A mower's track is tensioned by sliding the front wheel's axle along slots in its beam. One block on each side of the beam must pass the tensioning screw's push to the axle's clamping bolt.

- The block lies flat on the beam and slides along it by 50 mm.
- An M12 × 50 bolt passes through the block and the 5 mm beam wall into the axle. At least 18 mm of thread must engage.
- The M10 screw's tip pushes along the beam, on a line 18 mm off its face and in line with the bolt. The tip stops 15 mm behind the bolt's axis.
- Push: up to 2,000 N.
- The track's edge is 35 mm from the beam's face. Block and bolt head, 7.5 high, must stay inside it.
- Mud and salt water. 1,200 a year.

Three lengths set the thickness. The screw's line is 18 mm out and its radius 5 mm, so the block needs at least 23 mm. The track's edge allows 27.5 mm under the bolt head. The bolt allows 27 mm if 18 mm of it is to reach the axle. I take 26 mm, which leaves about 19 mm in the thread.

The face is 30 × 30 mm, so the screw meets a flat side 15 mm from the bolt's axis, whichever way round the block is fitted. A 13 mm hole passes the bolt and leaves 8.5 mm of metal behind the screw's tip. The tip is chamfered to a flat about 8 mm across, so at 2,000 N it presses with about 40 MPa, which S235 takes without hardening.

The block is sawn from 30 mm square bar and drilled once. Zinc plating, not paint, keeps the clamped faces flat.

CAD program (FreeCAD, mm):

```python
"""Adjuster block."""

import FreeCAD as App
import Part
from FreeCAD import Vector

CLEAR = {3: 3.4, 4: 4.5, 5: 5.5, 6: 6.6, 8: 9, 10: 11, 12: 13}  # clearance holes, ISO 273
BLOCK = 30
BLOCK_T = 26


def make_adjuster_block():
    """Clamps the idler's axle in its slot and takes the tensioning screw's tip."""
    block = Part.makeBox(BLOCK, BLOCK, BLOCK_T, Vector(-BLOCK / 2, -BLOCK / 2, 0))
    hole = Part.makeCylinder(CLEAR[12] / 2, BLOCK_T)
    return block.cut(hole)


result = make_adjuster_block()
Part.show(result)
```
